On the outside of a robot's lower arm, a cable harness is held by a saddle clamp, which needs a mount. The arm offers four bosses with M6 threads, at the corners of a rectangle 120 mm across the arm and 104 mm along it, standing a few millimetres proud of the beam. The beam's front flank is cast and rounded: 50 mm deeper than the bosses' faces, it lies up to 51 mm in front of the front bosses' centres. From the lower rear boss, the saddle's two M6 fixings lie 28 mm along the arm, at 28 and 108 mm across it towards the front. The harness runs along the arm and tugs at the clamp whenever the shoulder moves. Fitters also lean on the mount: allow 500 N on its front edge. It works indoors among dust and splashes, and 500 a year are needed.

A flat mount with one fold needs no tool, which suits 500 a year: 4 mm S235, laser-cut, bent, tumbled and powder-coated.

The plate is 177 mm across the arm and 190 along it, and covers all four bosses. A 50 mm flange, folded 72° towards the arm, stiffens its front and turns the cut edge away from hands and cables. At its lower end this edge clears the arm's cast flank by only about 2 mm, so the plate should be tried on the first castings. The flange reaches 57 mm beyond the front screws. There 500 N bends the sheet with 29 N·m, or about 56 N/mm² over its full width.

Four 6.6 mm holes take the arm's screws. The saddle gets two 6 mm holes for press-in studs, so that it can be undone from the front without a nut behind the plate. Free corners are rounded to 5 mm.

CAD program (CadQuery, mm):

```python
"""Lower clamp plate.

x runs across the arm towards its front and y along it, both from the shoulder's axis: the lower rear boss is at (-34, 142).
The plate lies on the bosses at z = 0, and z points away from the arm.
"""

import math
import cadquery as cq

CLEARANCE = {3: 3.4, 4: 4.5, 5: 5.5, 6: 6.6, 8: 9, 10: 11, 12: 13.5, 16: 17.5}


def polar(radius, angle, about=(0, 0)):
    return about[0] + radius * math.cos(math.radians(angle)), about[1] + radius * math.sin(math.radians(angle))


BUNDLE_X = 34
LOWER_PLATE_SCREWS = [(-34, 142), (-34, 246), (86, 142), (86, 246)]
SADDLE_HOLES = 80
SHEET, CORNER_R = 4, 5  # the sheet's thickness and the radius of free corners
BEND_R = 4
LOWER_CLAMP_Z = 170


def saddle_holes(middle, angle):
    return [polar(way * SADDLE_HOLES / 2, angle + 90, middle) for way in (-1, 1)]


X0, X1 = -57, 120  # the flat on the bosses, up to the bend
Y0, Y1 = 80, 270
LEG, ANGLE = 50, -72  # the flat beyond the bend

bend_centre = (X1, -BEND_R)
inner_end = polar(BEND_R, 90 + ANGLE, bend_centre)
outer_end = polar(BEND_R + SHEET, 90 + ANGLE, bend_centre)

# the bent section, drawn across the arm and extruded along it
sheet = (
    cq.Workplane("XZ", origin=(0, Y0, 0))
    .moveTo(X0, 0)
    .lineTo(X1, 0)
    .threePointArc(polar(BEND_R, 90 + ANGLE / 2, bend_centre), inner_end)
    .lineTo(*polar(LEG, ANGLE, inner_end))
    .lineTo(*polar(LEG, ANGLE, outer_end))
    .lineTo(*outer_end)
    .threePointArc(polar(BEND_R + SHEET, 90 + ANGLE / 2, bend_centre), (X1, SHEET))
    .lineTo(X0, SHEET)
    .close()
    .extrude(-(Y1 - Y0))
)

# free corners: the only edges as long as the sheet is thick
sheet = sheet.edges().filter(lambda e: abs(e.Length() - SHEET) < 0.001).fillet(CORNER_R)

# screw holes, and holes for the saddle's studs
top = cq.Workplane("XY", origin=(0, 0, SHEET))
sheet = sheet.copyWorkplane(top).pushPoints(LOWER_PLATE_SCREWS).hole(CLEARANCE[6])
sheet = sheet.copyWorkplane(top).pushPoints(saddle_holes((BUNDLE_X, LOWER_CLAMP_Z), 90)).hole(6)

result = sheet
```
